Between a gauge's dial and its glass there is a ring of empty depth. This part bridges it, supports the glass and hides the dial's raw edge. Levels in mm from the front of the case's flange, toward the reader.

- Two rubber gaskets, 75 to 86 diameter and 1.5 thick when free, one on each side of the part; each must be squeezed by 10 to 25%.
- Case flange at level 0; glass, 79.5 diameter, with its rear face at 2.9.
- Dial: face at -5.5, 74.5 diameter; markings reach 32.8 radius and must stay visible. It must not be touched.
- Case bore 76.6; bezel 87.9 inside, with a 70.6 opening in front.
- The pointer sweeps 29.7 radius.
- No glare; 3,000 a year.

The ring is a shallow steel cup with its bottom punched out: DC01, 0.5 mm thick, painted black against glare and rust.

Its flange lies between the gaskets. With 2.9 mm from case to glass, 0.5 mm of steel leaves 1.2 mm for each gasket, a squeeze of 20%. The flange is 87.2 mm across, so it supports the gaskets out to their edge and still slips into the bezel.

The skirt is 72.8 mm inside and 73.8 mm outside, which clears the gaskets' bore and the case. It goes down toward the dial and ends in a narrow inward lip with a 70.6 mm opening, the same as the bezel's, so the eye sees one edge. The lip covers the dial's rim by almost 2 mm and leaves the markings free. It stops 1 mm above the dial, so squeezing the gaskets can't load it.

The part in CadQuery (millimetres):

```python
"""Spacer ring. It carries the lens and hides the dial's edge.

Z points toward the reader, from the rear of the ring's flange, 1.2 in front of the case's flange.
Only flange_z, ring_z and dial_z count from the inside of the case's back, 54 behind the front of its flange.
"""

import cadquery as cq

opening_d = 70.6
squeeze = 0.2
rear_gasket_t = 1.5
ring_bore, ring_t, ring_gap = 72.8, 0.5, 1
flange_d = 87.2
flange_z = 54
ring_z = flange_z + rear_gasket_t * (1 - squeeze)
dial_t = 1
dial_z = 47.5
ring_h = ring_z - dial_z - dial_t - ring_gap
lip_r, flange_r = 1, 1.5

bore_r = ring_bore / 2
lip_z = ring_t - ring_h

result = (
    cq.Workplane("XZ")
    .moveTo(opening_d / 2, lip_z)
    .lineTo(bore_r - lip_r, lip_z)
    .tangentArcPoint((bore_r, lip_z + lip_r), relative=False)
    .lineTo(bore_r, ring_t - flange_r)
    .tangentArcPoint((bore_r + flange_r, ring_t), relative=False)
    .lineTo(flange_d / 2, ring_t)
    .lineTo(flange_d / 2, 0)
    .lineTo(bore_r + flange_r, 0)
    .tangentArcPoint((bore_r + ring_t, ring_t - flange_r), relative=False)
    .lineTo(bore_r + ring_t, lip_z + lip_r)
    .tangentArcPoint((bore_r - lip_r, -ring_h), relative=False)
    .lineTo(opening_d / 2, -ring_h)
    .close()
    .revolve(360, (0, 0, 0), (0, 1, 0))
)
```
